A robot's forearm consists of two servos, one above the other, held together at the ends of their cases. Design the end piece for the +x side. It serves on the outside of one arm and on the inside of the other, where it also carries a rigid finger. Two a year.

Datum: x from the middle of both cases, y to the rear, z up from the elbow axis.
- Both cases end at x 20.5.
- Upper servo: underside of its lug at z -41.4, M3 screws at x 24, y ±5.
- Lower servo: its lug seats at y -10, M3 screws at x 24, z -73.4 and -83.4.
- Behind each lug's seat a tapped aluminium plate, 16 x 6 x 3.42, is bonded to the sheet and takes the M3 screws.
- Finger: its flat root lies on the plane x 29.5, with 2.4 mm holes at y -3.2 and 3.9, z -71.4 and -85.4. A gripped object bends it with up to 2.0 N m about y.
- Two servo leads run up the outer face and need a tie near z -52.
- Where the piece serves on the inside, the upper servo's lead leaves the case end at y 0, z -65.3, and turns out to the front.

The piece has to seat one lug on a level face and the other on an upright one, and stay stiff between them. I fold a shallow channel from 1.21 mm 5052, with a tab at its top for the upper servo. Its front flange doubles as the lower servo's seat.

The finger decides the section. A flat strip 20 mm wide would see 2,000 / 4.9 = 410 MPa from 2.0 N m, about twice the sheet's yield. With a flange 8.7 mm deep on each side it sees about 44 MPa. The front flange is interrupted between the two servos to let the upper one's lead out, and a 6 mm hole lies there too; that stretch reaches about 85 MPa, which I accept. Above z -46.4 both flanges end, and a plain neck 15.2 mm wide leads to the tab. The full 2.0 N m would put 2,000 / 3.7 = 540 MPa on it, but the lower servo's lug takes up the grip. Even if that lug only acts as a pivot, the upper one, 36.4 mm above, holds the plate with 2,000 / 36.4 = 55 N, and the neck sees 55 x 4.4 / 3.7 = 65 MPa. The flanges stop 0.3 mm short of the cases.

The finger's holes get M2 clinch nuts, since nobody can reach behind the plate once the servos are in. The two levels are 14 mm apart, so each nut sees about 2.0 / 0.014 / 2 = 71 N. Two slots near the top take the tie.

CAD program (CadQuery, mm):

```python
"""Forearm plate A. End plate on the +x side of the twist and the finger servo; x = 0 is their middle. Its two flanges carry the fixed finger's load."""

import math
import cadquery as cq

T = 1.21  # the stock nearest to 1.2
BEND_R = T
BEND = T + BEND_R  # from an outer corner to where the wall is flat
CORNER = 1  # radius of free corners
M3_CLEAR = 3.4
SMALL_CLINCH_HOLE = 3.6
GAP = 0.3  # between a servo case and the sheet beside it
CASE_L = 41
CASE_W = 20
LUG_Z = 26.5
LUG_PITCH, LUG_ROW = 48, 10  # standard servo lug pattern
LUG_HOLES = (-LUG_ROW / 2, LUG_ROW / 2)
TAB = 8.5  # half the width of a tab under a lug
HORN_CHEEK, IDLER_CHEEK = 42.9, -3.6  # inner faces of the fork that a servo turns, from the bottom of its case
MIDDLE = (HORN_CHEEK + IDLER_CHEEK) / 2
ELBOW_DEPTH = 25
TWIST_Z = -ELBOW_DEPTH - HORN_CHEEK  # bottom of the twist servo
FINGER_Z = TWIST_Z - 0.5 - CASE_W / 2
FINGER_Y = LUG_Z - CASE_W / 2  # bottom of the finger servo
PLATE_X = LUG_PITCH / 2 + 5.5  # outer face of a forearm plate, from the middle of the servos
PLATE_TOP, PLATE_LOW = TWIST_Z + LUG_Z, FINGER_Z - CASE_W / 2
PLATE_RIB = (PLATE_TOP - 4, TWIST_Z + 8)
PLATE_TIE, PLATE_HOLES = (0, PLATE_TOP - 11), [((0, PLATE_TOP - 22), 6)]
HAND_Y = FINGER_Y - MIDDLE
FIXED_ROW, FIXED_LEVELS = 7, (FINGER_Z - 7, FINGER_Z + 7)  # between the finger's two rows of screws, and the heights of the screws
FIXED_SCREWS = [(HAND_Y + y, z) for y in (0, FIXED_ROW) for z in FIXED_LEVELS]
TIE_BAR = 4
TIE_SLOT = (3.2, 1.6)


def pierce(plane, holes):
    """Cutters for holes, each (centre, diameter), through one wall."""
    cutters = cq.Workplane(plane)
    for centre, d in holes:
        cutters = cutters.add(cq.Workplane(plane).moveTo(*centre).circle(d / 2).extrude(T))
    return cutters.combine()


def sized(d, centres):
    return [(centre, d) for centre in centres]


def fold(start, end, length):
    """A bend along the outer corner start-end and the wall that runs away from it along -x; seen along start-end, the plate lies clockwise to +y of the profile."""
    start, end = cq.Vector(*start), cq.Vector(*end)
    plane = cq.Plane(origin=start, xDir=(-1, 0, 0), normal=end - start)
    diagonal = math.sqrt(0.5)
    outer, inner = BEND - BEND * diagonal, BEND - BEND_R * diagonal
    return (
        cq.Workplane(plane)
        .moveTo(0, BEND)
        .threePointArc((outer, outer), (BEND, 0))
        .lineTo(length, 0)
        .lineTo(length, T)
        .lineTo(BEND, T)
        .threePointArc((inner, inner), (T, BEND))
        .close()
        .extrude((end - start).Length)
        .faces("<X")
        .edges(cq.selectors.ParallelDirSelector(plane.yDir))
        .fillet(CORNER)
    )


front, rear, reach = -CASE_W / 2, CASE_W / 2, PLATE_X - CASE_L / 2 - GAP
wall = cq.Plane.named("YZ", origin=(PLATE_X - T, 0, 0))
shoulder = PLATE_RIB[0] + 0.5
tie_slot = cq.Sketch().rect(TIE_SLOT[1], TIE_SLOT[0]).vertices().fillet(0.3)
tie_pitch = TIE_BAR + TIE_SLOT[1]

plate = (
    cq.Workplane(wall)
    .polyline(
        [
            (front + BEND, PLATE_LOW),
            (rear - BEND, PLATE_LOW),
            (rear - BEND, shoulder),
            (TAB, shoulder),
            (TAB, PLATE_TOP - BEND),
            (-TAB, PLATE_TOP - BEND),
            (-TAB, shoulder),
            (front + BEND, shoulder),
        ]
    )
    .close()
    .extrude(T)
)
plate = plate.cut(pierce(wall, PLATE_HOLES + sized(SMALL_CLINCH_HOLE, FIXED_SCREWS)))

# two slots for a tie round leads that run along z
plate = plate.cut(
    cq.Workplane(wall)
    .pushPoints([(PLATE_TIE[0] + y, PLATE_TIE[1]) for y in (-tie_pitch / 2, tie_pitch / 2)])
    .placeSketch(tie_slot)
    .extrude(T)
)

plate = (
    plate.union(fold((PLATE_X, TAB, PLATE_TOP), (PLATE_X, -TAB, PLATE_TOP), reach))
    .union(fold((PLATE_X, front, PLATE_RIB[0] - 1), (PLATE_X, front, PLATE_RIB[1]), reach))
    .union(fold((PLATE_X, front, FINGER_Z + TAB), (PLATE_X, front, PLATE_LOW), reach))
    .union(fold((PLATE_X, rear, PLATE_LOW), (PLATE_X, rear, PLATE_RIB[0] - 1), reach))
)

# screws of the servo lugs
plate = plate.cut(
    pierce(
        cq.Plane.named("XY", origin=(0, 0, PLATE_TOP - T)),
        sized(M3_CLEAR, [(LUG_PITCH / 2, y) for y in LUG_HOLES]),
    )
).cut(
    pierce(
        cq.Plane.named("XZ", origin=(0, front + T, 0)),
        sized(M3_CLEAR, [(LUG_PITCH / 2, FINGER_Z + z) for z in LUG_HOLES]),
    )
)

result = plate
```
